- Holds a fan plate off a steel frame arm, so that a label can hang freely in the slot between them.
- The arm's face and the plate's back are parallel and 33 mm apart.
- Two M6 screws run through the 12 mm plate and the spacers into the arm. They are 77 mm either side of the machine's centre line, one spacer on each.
- Labels up to 136 mm wide hang on the centre line and may be shifted up to 20 mm sideways, so the slot should be at least 176 mm wide.
- The arm's face reaches 21 mm above the screws and 39 mm below them, including corners rounded by 8 mm.
- The spacers must stay on the plate while it is offered up. An M4 countersunk screw, 20 mm long, can come through the plate for this.
- Load: under 1 kg of plate, fan and brush. Dry hall.
- 120 a year.

Width matters most here, because every millimetre comes off the label's slot. At 15 mm wide, the spacer keeps 4.2 mm of metal on each side of its 6.6 mm screw hole and leaves 2 × (77 − 7.5) = 139 mm between the pair. That clears a 136 mm label on the centre line by 1.5 mm at each edge, but is 37 mm short of the 176 mm that the full shift needs: a wide label then strikes a spacer. A slimmer spacer is no cure, because the label's edge then reaches 68 + 20 = 88 mm from the centre line, past the screw itself. So the designers of the arm and the plate are asked to move the M6 screws out from 77 to 97 mm, the plate's M4 holes with them, and to make the plate at least 210 mm long. That gives 2 × (97 − 7.5) = 179 mm, or 1.5 mm to spare beside a fully shifted label. Until both pieces have the move, a 136 mm label must stay within 1.5 mm of the centre line. The spacer is the same for either place.

In height there is more room, so the block is 30 mm high; only its top 2 mm stand over the arm's rounded corner. The height steadies the plate against tilting and makes space for a second hole: an M4 thread, 10 mm below the main screw. The M4 screw passes through 12 mm of plate and holds by 8 mm, so the thread is 10 mm deep. With it, the fitter handles one assembly rather than a plate, two loose blocks and two long screws.

The piece is milled from 6061 aluminium to 33 mm long, with square ends, and anodised.

CAD program (OpenSCAD, mm):

```openscad
// Fan spacer, stood on its arm end: z runs toward the plate, y is up in the machine, and the M6 screw's axis is at x = y = 0.

$fn = 96;
eps = 0.01;

PITCH = [[3, 0.5], [4, 0.7], [5, 0.8], [6, 1], [8, 1.25], [10, 1.5], [16, 2], [24, 1.5]];
CLEAR = [[3, 3.4], [4, 4.5], [5, 5.5], [6, 6.6], [8, 9]];
LINE_X = 146;
ARM = 60;
ARM_X = 335;
FAN_X = -126;
SPACER_SCREW = -10;

// Blind threads, drilled three pitches deeper.
module tap(places, size, depth) {
    pitch = lookup(size, PITCH);
    drilled = depth + 3 * pitch;
    for (p = places)
        translate(p) {
            translate([0, 0, -depth])
                cylinder(d = size, h = depth + eps);
            translate([0, 0, -drilled])
                cylinder(d = size - pitch, h = drilled + eps);
        }
}

FAN_GAP = FAN_X - (LINE_X - ARM_X + ARM / 2);

module spacer() {
    difference() {
        translate([-15 / 2, -30 / 2, 0])
            cube([15, 30, FAN_GAP]);
        translate([0, 0, -eps])
            cylinder(d = lookup(6, CLEAR), h = FAN_GAP + 2 * eps);
        translate([0, 0, FAN_GAP])
            tap([[0, SPACER_SCREW, 0]], 4, 10);
    }
}

spacer();
```
